Each jaw of a carton clamp hangs from a head plate on three posts, 170 mm apart. The outer two are braced. You design the unbraced middle one.

Datum: the underside of the head plate, on the line of its two M10 countersunk screws, which lie 25 mm apart across the jaw. The post hangs from them. The jaw's face plate bears on the post, its back 20 mm inward of that line. Two M6 screws hold it, 165 and 495 mm down. The face plate ends 645 mm down; the post may not reach lower. Outward there is 30 mm of room.

The jaws close with 1.68 kN, centred 588 mm down, and the three posts share it. This happens at every grip, two shifts a day, and the clamp's mass counts against the payload. Two per clamp, 300 a year.

A third of the force at 588 mm bends the post with 560 N × 0.588 m = 330 N m at its top. It does so at every grip, so the stress must stay low.

A flat bar of 6061-T6, 40 mm deep in the direction of the grip and 50 wide, has a modulus of 50 × 40²/6 = 13,300 mm³ and sees 25 MPa. Steel would weigh nearly three times as much. A weld at the top would soften the alloy just where it bends most, so the post is screwed on.

Its upper end has two M10 threads, 22 mm deep, as aluminium needs a long thread. They lie in the middle of the 40 mm, so that they hold equally in both directions. The inner face has two M6 threads for the face plate.

The bar is sawn to 645 mm, its end edges are broken, and the holes are tapped in a jig.

CAD program (CadQuery, mm):

```python
"""Middle jaw post.

Z points up from its lower end, and X inward from its outer face.
The brief's datum, under the head plate on the line of the M10 screws, lies at X = 20, Z = 645."""

import cadquery as cq

PITCH = {6: 1, 10: 1.5}  # ISO 261 coarse
BREAK = 0.5

POST_T, POST_W, POST_L = 40, 50, 645
JAW_SCREWS = [(0, 150), (0, 480)]
JAW_THREAD, POST_END_SCREWS = 22, [(POST_T / 2, -12.5), (POST_T / 2, 12.5)]


def tap_drill(d):
    return round(d - PITCH[d], 1)


def cutter(d, depth):
    """A tapped hole, worked downward from the origin."""
    r, point = d / 2, 0.6  # a drill's point is 0.6 of its radius long
    core, floor = tap_drill(d) / 2, -depth - 2 * PITCH[d]
    return (
        cq.Workplane("XZ")
        .polyline([(0, 1), (r, 1), (r, -depth), (core, -depth), (core, floor), (0, floor - point * core)])
        .close()
        .revolve(360, (0, 0, 0), (0, 1, 0))
        .val()
    )


jaw_tap = cutter(6, 14)
end_tap = cutter(10, JAW_THREAD)

plate = (
    cq.Workplane("XY")
    .box(POST_T, POST_W, POST_L, centered=(False, True, False))
    .faces("<Z or >Z")
    .edges()
    .chamfer(BREAK)
)

result = (
    plate
    .copyWorkplane(cq.Workplane("YZ", origin=(POST_T, 0, 0)))
    .pushPoints(JAW_SCREWS)
    .cutEach(lambda loc: jaw_tap.moved(loc), useLocalCoords=True)
    .copyWorkplane(cq.Workplane("XY", origin=(0, 0, POST_L)))
    .pushPoints(POST_END_SCREWS)
    .cutEach(lambda loc: end_tap.moved(loc), useLocalCoords=True)
)
```
